- The bottom of a small welded box at the tip of a glazing robot's boom. The box keeps two side plates from racking when a pane hangs to one side.
- The side plates are 12 mm thick and stand 100 mm apart, inner face to inner face. Their lower edges run 5 mm below this part's underside.
- Datum: the rear face of an upright end plate, 12 mm thick, whose lower edge rests on this part.
- A sloping web comes down at 45 degrees and meets the top face 157 mm ahead of the datum. It is welded from its front side too.
- A rocker turns on a pin 220 mm ahead of the datum and 42 mm above the top face, with a 38 mm radius.
- Load: 2.9 kN·m of twist about the boom's length.
- 150 a year, outdoors.

The part works as a shear panel, so a flat rectangle is right, welded along both long edges. With the end plate and the sloping web it closes a triangle between the side plates.

I take 8 mm S355, laser cut. For a box about 112 mm wide and 155 mm high at the end plate, the twist gives a shear flow of 2.9 x 10⁶ / (2 x 112 x 155) = 84 N/mm, or 10 MPa in the plate there. The corners of the welds see more than the plate does.

The width is the full 100 mm between the side plates. The length is 200 mm. That carries the floor 43 mm past the web's foot, so there is room to weld it from the front. It also stops 20 mm short of the rocker's pin, where the swinging end would come within 4 mm of the floor.

CAD program (CadQuery, mm):

```python
"""Nose floor."""

import cadquery as cq

THIN = 8
NOSE_X = 50
NOSE_FLOOR_L = 200

result = cq.Workplane("XY").box(2 * NOSE_X, NOSE_FLOOR_L, THIN, centered=(True, False, False))
```
